- Closes the front of a tyre handler's body. It protects hoses, a flow divider and a relay box from stones and mud, and comes off for service.
- Datum: the centre of the body's front wall, x sideways, z up.
- The wall is flat and reaches z = ±352 mm. Its openings are 680 × 250 mm (z −140 to 110) and 500 × 80 mm (z 210 to 290).
- Six M12 threads in the wall: x = ±385 mm, at z = −215, 0 and 215 mm.
- The relay box stands behind the wall's top edge, 150 mm wide and up to z = 427 mm. It needs cover from the front too.
- No working load, only knocks.
- 40 a year.

A flat sheet does the job, because the wall behind it is flat. It is laser cut from 6.35 mm S355 and painted, with no bends and no frame. It weighs about 43 kg, so it is lifted off by two people or a hoist.

The sheet is 1,110 mm wide and covers both openings with a wide margin. Its lower edge is level with the wall's. At the top it rises to z = 366 mm, and in the middle to a crest at 495 mm, which screens the relay box. At the box's top the crest is still about 520 mm wide. Sloping shoulders with rounded corners join the two heights.

The six holes are 14 mm for M12 bolts. The play of 2 mm takes up the difference between laser-cut holes here and threads drilled in a welded wall.

The model, in build123d:

```python
"""Front cover, drawn lying flat: y here is the brief's z, and z = 0 is the middle of the sheet's thickness."""

import math
from build123d import *

T6 = 6.35
OUTER_Z = 352  # the wall's upper and lower edges, from the datum
WALL_HALF = 555
CREST_FOOT, CREST_HALF, CREST_Z, COVER_TOP = 330, 185, 495, 366
COVER_BOLTS = [(x, z) for x in (-385, 385) for z in (-215, 0, 215)]


def outline(*corners):
    """A face through corners (x, y), or (x, y, radius) where the corner is rounded."""
    points, runs = [Vector(c[0], c[1]) for c in corners], []
    for k, (corner, at) in enumerate(zip(corners, points)):
        if len(corner) == 2 or not corner[2]:
            runs.append([at])
            continue
        back, on = (points[k - 1] - at).normalized(), (points[(k + 1) % len(points)] - at).normalized()
        half = math.acos(back.dot(on)) / 2
        leg = corner[2] / math.tan(half)
        runs.append([at + back * leg, at + (back + on).normalized() * (corner[2] / math.sin(half) - corner[2]), at + on * leg])
    edges = []
    for run, following in zip(runs, runs[1:] + runs[:1]):
        if len(run) == 3:
            edges.append(Edge.make_three_point_arc(*run))
        if (run[-1] - following[0]).length > 1e-6:
            edges.append(Edge.make_line(run[-1], following[0]))
    face = Face(Wire(edges))
    return face if face.normal_at().Z > 0 else -face


def cut_circles(places, diameter):
    with Locations(*places):
        Circle(diameter / 2, mode=Mode.SUBTRACT)


def through_holes(holes):
    for d in sorted({hole.d for hole in holes}):
        with Locations(*[(hole.x, hole.y) for hole in holes if hole.d == d]):
            Hole(d / 2)


def plate(sketch, thickness, holes=()):
    """A plate, even about its middle plane, with its drilled holes."""
    with BuildPart() as part:
        extrude(sketch.sketch, amount=thickness / 2, both=True)
        through_holes(holes)
    return part.part


half = [(WALL_HALF, -OUTER_Z, 15), (WALL_HALF, COVER_TOP, 15), (CREST_FOOT, COVER_TOP, 30), (CREST_HALF, CREST_Z, 30)]
with BuildSketch() as sketch:
    add(outline(*half, *[(-x, z, r) for x, z, r in reversed(half)]))
    cut_circles(COVER_BOLTS, 14)

result = plate(sketch, T6)
```
